- Holds the inner bearing of the right half shaft in a greenhouse trolley. Heights are from the floor, other distances from the axle's centre and the machine's middle.
- Shaft: 25 mm, 100 mm high. It rises into place from below with its bearings already on.
- Bearing: a two-bolt flange unit on the plate's outer face, 66 mm from the middle. Its M12 bolts are level with the shaft, 99 mm apart, and must fix the shaft's height; sleeves fill the room between them and the housing's 16 mm holes.
- Support: only a cross beam, 40 mm wide, from 63 to 123 mm high, centred 105 mm ahead of the axle.
- Load: 2.0 kN downward from the overhung wheel.
- Room: 205 mm ahead, 90 mm behind, 60 to 225 mm high. The differential ends 42 mm from the middle.
- Wet surroundings; 60 a year.

All the load hangs behind a single beam, so the plate works as a short bracket on edge. I laser-cut it from 6 mm S235, 212 mm long and 92 mm high, with a notch that drops over the beam and gives weld length on three sides.

The shaft comes from below, so its way in is an open slot 28 mm wide, which leaves 1.5 mm each side. That slot makes the weakest section: 41 mm of plate remain above it. The far bolt carries half the load, 1.0 kN at 49.5 mm, which gives 50 N m and 30 MPa there.

The bolt holes are 12.2 mm, close on M12, because they set the shaft's height. Welding would shift them, so they are drilled in line with the other bearing plates afterwards. The lower edge lies at 63 mm, flush with the beam.

The model, in CadQuery:

```python
"""Inner plate right. x = 0 is its inner face, 60 mm from the machine's middle; y = 0 is the axle, with -y ahead; z = 0 is the floor."""

import cadquery as cq

RAIL_TOP = 54
SHEET = 3
PLATE = 6
BELLY = RAIL_TOP + 6  # the trolley also runs on two heating pipes as rails; all that lies between its wheels passes over the bend that joins them
UNDER = BELLY + SHEET
TAB_PLAY = 0.2
AXLE_SLOT = 28
WINDOW_R = 20
BEAM_Y = -105
BEAM_W = 40
BEAM_H = 60
INNER_SPAN = (-137, 75)
INNER_TOP = 155
AXLE_Z = 100
FLANGE_BOLTS = 99
FITTED_HOLE = 12.2


def bearing_seat(plate):
    """The half shaft comes up the slot; the bolts' holes are drilled in line through all four plates."""
    return (
        plate.copyWorkplane(cq.Workplane("YZ"))
        .moveTo(-AXLE_SLOT / 2, 0)
        .lineTo(AXLE_SLOT / 2, 0)
        .lineTo(AXLE_SLOT / 2, AXLE_Z)
        .threePointArc((0, AXLE_Z + AXLE_SLOT / 2), (-AXLE_SLOT / 2, AXLE_Z))
        .close()
        .cutBlind(PLATE)
        .copyWorkplane(cq.Workplane("YZ"))
        .pushPoints([(s * FLANGE_BOLTS / 2, AXLE_Z) for s in (-1, 1)])
        .circle(FITTED_HOLE / 2)
        .cutBlind(PLATE)
    )


def inner_plate():
    """Straddles the beam."""
    front, back = INNER_SPAN
    width = BEAM_W + TAB_PLAY
    plate = (
        cq.Workplane("YZ")
        .moveTo(front, UNDER)
        .rect(back - front, INNER_TOP - UNDER, centered=False)
        .extrude(PLATE)
        .edges("|X")
        .edges(">Z")
        .fillet(WINDOW_R)
    )
    beam = (
        cq.Workplane("YZ")
        .moveTo(BEAM_Y - width / 2, UNDER)
        .rect(width, BEAM_H, centered=False)
        .extrude(PLATE)
        .edges("|X")
        .edges(">Z")
        .fillet(SHEET)
    )
    return bearing_seat(plate.cut(beam))


result = inner_plate()
```
